Two nested compression springs close a switch. They work inside a sliding sleeve, and this part houses and guides that sleeve while the whole unit rocks on trunnions.

Measure from the trunnion axis, along the springs:
- A round steel plug, 55.9 mm across, fills the closed end from -10 to +10 mm. The 10 mm trunnion shoulders seat in it, and it takes the full spring force.
- The sleeve is 55 mm outside and 132 mm long. At rest it begins at +12 mm, and it is drawn 40 mm outward.
- A wide shoulder on the sleeve's link stands at +144 mm at rest.

To the side, a bracket leg lies 32.5 mm from the spring axis, with a 2 mm washer on the trunnion in between.

Side load from the sleeve is only some 30 N. Indoors; 2,000 units a year, 2,000 strokes each.

Since the plug takes the spring force, the wall only has to guide and enclose. A plain tube does that: S235, 60 mm outside with a 2 mm wall, parted to length on the lathe, cross-drilled, and zinc plated after the plug is welded in.

The 56 mm bore leaves the sleeve 0.5 mm all round. Outside, 30 mm of radius just passes the washer beside the bracket.

It is 148 mm long, from -10 mm, flush with the plug, to +138 mm. That stops 6 mm short of the link's shoulder at rest. With the sleeve drawn out by 40 mm, 86 mm of it are still inside, more than one and a half diameters, so it can't cock.

The trunnion holes are 10.5 mm for 10 mm shoulders. The load therefore goes into the plug and never bears on the thin wall.

The part in OpenSCAD (millimetres):

```openscad
// Spring can.

$fn = 96;

CAN_D = 60;
CAN_WALL = 2;
CAN_L = 148;
PLUG_L = 20;
TRUNNION_HOLE = 10.5;
eps = 0.01;

// A round piece along z, from start up to end. Both ends are chamfered by lead.
module turned(start, end, d, bore, lead = 0.5) {
    rotate_extrude()
        polygon([
            [d / 2 - lead, start],
            [d / 2, start + lead],
            [d / 2, end - lead],
            [d / 2 - lead, end],
            [bore / 2, end],
            [bore / 2, start]
        ]);
}

// Its origin lies on the trunnions. The open end points toward -z, so the brief's +138 mm is z = -138 here.
module spring_can() {
    difference() {
        turned(PLUG_L / 2 - CAN_L, PLUG_L / 2, d = CAN_D, bore = CAN_D - 2 * CAN_WALL);
        rotate([90, 0, 90])
            cylinder(d = TRUNNION_HOLE, h = CAN_D + 2 * eps, center = true);
    }
}

spring_can();
```
